We need the hinge pin on which a drone's folding arm turns. It passes through two reamed 4 mm holes in an aluminium fork, whose cheeks are each 6 mm thick and 25 mm apart, 37 mm over their outsides. Between them the arm turns on two plastic bushes of 4 mm bore and 4 mm length, whose outer faces are 24.8 mm apart. A hard landing loads the pin with about 610 N, more than full thrust does, shared by the bushes; the arm folds by hand through 69°. The pin lives outdoors, must not wander sideways, and must come out with hand tools when an arm is changed. 400 are needed a year.

The landing sets the load. Each bush passes on 305 N, and with about 5 mm from the bush's middle to the cheek's, that bends the pin with 1.5 N m, or 250 MPa. Annealed 303 is sure to hold only about 200 MPa, so a pin of it would fall some 50 MPa short, and once bent it would jam in the fork. I therefore make the pin of cold-drawn 303 with a yield strength of at least 350 MPa, 1.4 times the landing's stress; a drop test must still confirm it. The steel turns well and needs no coating that would wear in the bushes.

I grind it to 3.97 mm, 0.03 under the holes, so that it slides in by hand with little play. A head would allow removal from one side only, so both ends are alike: a groove 3.2 mm in diameter and 0.65 wide takes a standard 0.6 mm E-clip. The grooves' inner walls are 37.2 mm apart, which leaves 0.1 mm at each cheek, so the clips never pinch the fork. Beyond each groove enough pin remains to back the clip, which brings the length to 41.2 mm. Chamfers of 0.4 mm lead it through the bushes.

The model, in CadQuery:

```python
"""Pivot pin, of cold-drawn stainless steel 303 with a yield strength of at least 350 MPa."""

import cadquery as cq

FORK_W = 37
PIVOT_D = 4
PIN_D, PIN_TAIL, PIN_CHAMFER, PIN_END_PLAY = PIVOT_D - 0.03, 2, 0.4, 0.1
PIN_L = FORK_W + 2 * (PIN_TAIL + PIN_END_PLAY)
CLIP_GROOVE = 3.2
CLIP_SLOT = 0.65

r, end = PIN_D / 2, PIN_L / 2
half = [(r, end - PIN_TAIL), (CLIP_GROOVE / 2, end - PIN_TAIL), (CLIP_GROOVE / 2, end - PIN_TAIL + CLIP_SLOT), (r, end - PIN_TAIL + CLIP_SLOT),
        (r, end - PIN_CHAMFER), (r - PIN_CHAMFER, end), (0, end)]

result = (
    cq.Workplane("XZ")
    .polyline(half + [(r, -z) for r, z in half[::-1]])
    .close()
    .revolve(360, (0, 0, 0), (0, 1, 0))
)
```
